This case holds the worm gear of one wheel on a climbing robot. Datum: worm wheel's centre; x to the robot's end, y inboard, z off the wall.
- Axle along y: worm wheel 43 mm, put in from inboard; lid spigot 45, four M3 at x, z ±19.5. Outboard: bearing 28 x 8 from y -5.5, seal 22 x 3 at the outer face.
- Worm along x at z 28: bearings 19 x 6 from x ±14; plug M22 x 1 at the robot's end.
- Spur gear 29 mm at x -37 to -31, pinion at z 9.75. Motor plate at x -41: M3 at y ±12.5, z 41.5 and y 0, z -19; 3 mm dowels at y ±12.5, z -10.
- Base plate at z -25: M4 at (-32, 11), (-32, -8), (21.5, -8); dowels (-24, 1), (21.5, 1).
- Strut, inboard: M5 at x -12, z 35.5.
- Wheel: 14 N m peak, 255 N at y -62.5.
- Grease-tight; 120 a year.

Two crossed shafts 28 mm apart must stay in mesh under a worm thrust of 14 / 0.02 = 700 N. I bore three of their four bearing seats, and the lid's, in one solid block of 6061; it also carries the gears' heat to the base plate. A casting tool wouldn't pay at 120 a year, and the seats would need machining anyway.

The spur gear sets the outside. Its room is 30.4 mm, so a width of 34 leaves 1.8 mm beside it, and a top at z 46 leaves 2.8 mm above. The axle's bores step down from the inboard face, 45, 28 and 22 mm, so wheel and bearing go in from one side. The worm's bores step down from the robot's end.

Where the wheel's room cuts the worm's bore, thin edges would be left that could break off into the mesh. A 28 mm window cuts them back to blunt ones.

The part in FreeCAD (millimetres):

```python
"""Gear case right."""

import FreeCAD as App
import Part
from FreeCAD import Vector

PITCH = {2.5: 0.45, 3: 0.5, 4: 0.7, 5: 0.8, 6: 1, 8: 1.25}  # ISO 261 coarse
LEAD_IN = 0.4
BASE_Z = 17
BASE_T = 3
FLOOR = BASE_Z + BASE_T  # top of the base plate
AXLE_Z = 45
CASE_BACK, CASE_END, CASE_HALF, CASE_TOP = -41, 26, 17, 46
CASE_FOOT = FLOOR - AXLE_Z
WORM_M = 1
WORM_D = 16
WHEEL_TEETH = 40
WORM_Z = (WORM_D + WORM_M * WHEEL_TEETH) / 2
SPUR_M = 0.5
PINION_TEETH = 17
SPUR_TEETH = 56
MOTOR_Z = WORM_Z - SPUR_M * (PINION_TEETH + SPUR_TEETH) / 2
AXLE_BEARING, WORM_BEARING, SEAL = (12, 28, 8), (6, 19, 6), (16, 22, 3)  # 6001, an angular contact bearing and a G lip seal
AXLE_SEAT = 5.5
WORM_SEAT = 14
AXLE_OUT = AXLE_SEAT + AXLE_BEARING[2]
WORM_OUT = WORM_SEAT + WORM_BEARING[2]
GEAR_ROOM, SPUR_ROOM, SPUR_ROOM_X = 45, 30.4, -27
LID_SCREW = 19.5
PLUG_D, PLUG_L = 22, 4  # M22 x 1
PLATE_SCREWS, PLATE_DOWELS = ((-12.5, 41.5), (12.5, 41.5), (0, -19)), ((-12.5, -10), (12.5, -10))
CASE_SCREWS, CASE_DOWELS = ((-32, -11), (-32, 8), (21.5, 8)), ((-24, -1), (21.5, -1))
SPACER_X = -12
SPACER_Z = 35.5
CORNERS = ((1, 1), (1, -1), (-1, 1), (-1, -1))
DOWN = Vector(0, 0, -1)


def four(x, y):
    return [(sx * x, sy * y) for sx, sy in CORNERS]


def at(x, y, z, out):
    """A place on a face: its point, and the direction out of the material."""
    return Vector(x, y, z), out


def bore(shape, places, d, depth, point=False):
    """Holes that run from each place into the material; point leaves the drill's cone."""
    for start, out in places:
        hole = Part.makeCylinder(d / 2, depth, start, out * -1)
        if point:
            hole = hole.fuse(Part.makeCone(d / 2, 0, 0.3 * d, start - out * depth, out * -1))
        shape = shape.cut(hole)
    return shape


def drilled_depth(d, depth):
    return depth + 2 * PITCH[d]


def tapped(shape, places, d, depth):
    """Blind threads, with the tap drill's extra depth."""
    shape = bore(shape, places, d - PITCH[d], drilled_depth(d, depth), point=True)
    return bore(shape, places, d, depth)


def lead_in(shape, place, d):
    start, out = place
    return shape.cut(Part.makeCone(d / 2 + LEAD_IN, d / 2 - 1, 1 + LEAD_IN, start, out * -1))


DOWEL_HOLE = 2.99
CASE_THREAD, CASE_FOOT_THREAD, DOWEL_DEEP, SPACER_THREAD = 8, 8.5, 5.5, 6.5
WHEEL_ROOM_END = AXLE_SEAT + 0.3
PLUG_DRILL = PLUG_L + 1.6
OPENING_D, OPENING_Z, OPENING_Y = 2 * WORM_SEAT, 17.5, -10.5  # the window between the gear room and the worm's bore
hand = -1

outward, front, back = Vector(0, -1, 0), Vector(1, 0, 0), Vector(-1, 0, 0)
end = at(CASE_END, 0, WORM_Z, front)
inner = at(0, -CASE_HALF, 0, outward)

case = Part.makeBox(CASE_END - CASE_BACK, 2 * CASE_HALF, CASE_TOP - CASE_FOOT, Vector(CASE_BACK, -CASE_HALF, CASE_FOOT))
top_edge = Vector(CASE_END, 0, CASE_TOP)
case = case.makeFillet(3, [e for e in case.Edges if e.CenterOfMass.distanceToPoint(top_edge) < 0.001])
case = bore(case, [inner], GEAR_ROOM, CASE_HALF + WHEEL_ROOM_END)
case = bore(case, [inner], AXLE_BEARING[1], CASE_HALF + AXLE_OUT)
case = bore(case, [inner], SEAL[1], 2 * CASE_HALF)
case = bore(case, [end], PLUG_D, PLUG_L)
case = bore(case, [end], PLUG_D - 1, PLUG_DRILL)
case = bore(case, [end], WORM_BEARING[1], CASE_END + WORM_OUT)
case = bore(case, [end], 15, CASE_END - CASE_BACK)
case = bore(case, [at(0, OPENING_Y, OPENING_Z, outward)], OPENING_D, WHEEL_ROOM_END - OPENING_Y)  # blunt edges where the two bores meet, so that no chip breaks off into the mesh

# room of the spur gears
room_depth = SPUR_ROOM_X - CASE_BACK
room = Part.makeCylinder(SPUR_ROOM / 2, room_depth, Vector(CASE_BACK, 0, WORM_Z), front)
a = Vector(CASE_BACK, -6, MOTOR_Z)
b = Vector(CASE_BACK, -6, MOTOR_Z + 10)
c = Vector(CASE_BACK, 6, MOTOR_Z + 10)
d = Vector(CASE_BACK, 6, MOTOR_Z)
slot = Part.Wire([
    Part.LineSegment(a, b).toShape(),
    Part.LineSegment(b, c).toShape(),
    Part.LineSegment(c, d).toShape(),
    Part.Arc(d, Vector(CASE_BACK, 0, MOTOR_Z - 6), a).toShape(),
])
room = room.fuse(Part.Face(slot).extrude(Vector(room_depth, 0, 0))).removeSplitter()
case = case.cut(room)

for place, size in (
    (inner, GEAR_ROOM),
    (at(0, WHEEL_ROOM_END, 0, outward), AXLE_BEARING[1]),
    (at(0, CASE_HALF, 0, Vector(0, 1, 0)), SEAL[1]),
    (at(CASE_END - PLUG_DRILL, 0, WORM_Z, front), WORM_BEARING[1]),
):
    case = lead_in(case, place, size)
case = tapped(case, [at(x, -CASE_HALF, z, outward) for x, z in four(LID_SCREW, LID_SCREW)], 3, CASE_THREAD)
case = tapped(case, [at(SPACER_X, -CASE_HALF, SPACER_Z, outward)], 5, SPACER_THREAD)
case = tapped(case, [at(CASE_BACK, y, z, back) for y, z in PLATE_SCREWS], 3, CASE_THREAD)
dowels = [at(CASE_BACK, y, z, back) for y, z in PLATE_DOWELS] + [at(x, y, CASE_FOOT, DOWN) for x, y in CASE_DOWELS]
case = bore(case, dowels, DOWEL_HOLE, DOWEL_DEEP)
case = bore(case, dowels, 2.8, DOWEL_DEEP + 1, point=True)
case = tapped(case, [at(x, y, CASE_FOOT, DOWN) for x, y in CASE_SCREWS], 4, CASE_FOOT_THREAD)
case = case.removeSplitter()
if hand < 0:
    case = case.mirror(Vector(0, 0, 0), Vector(0, 1, 0))

result = case
Part.show(result)
```
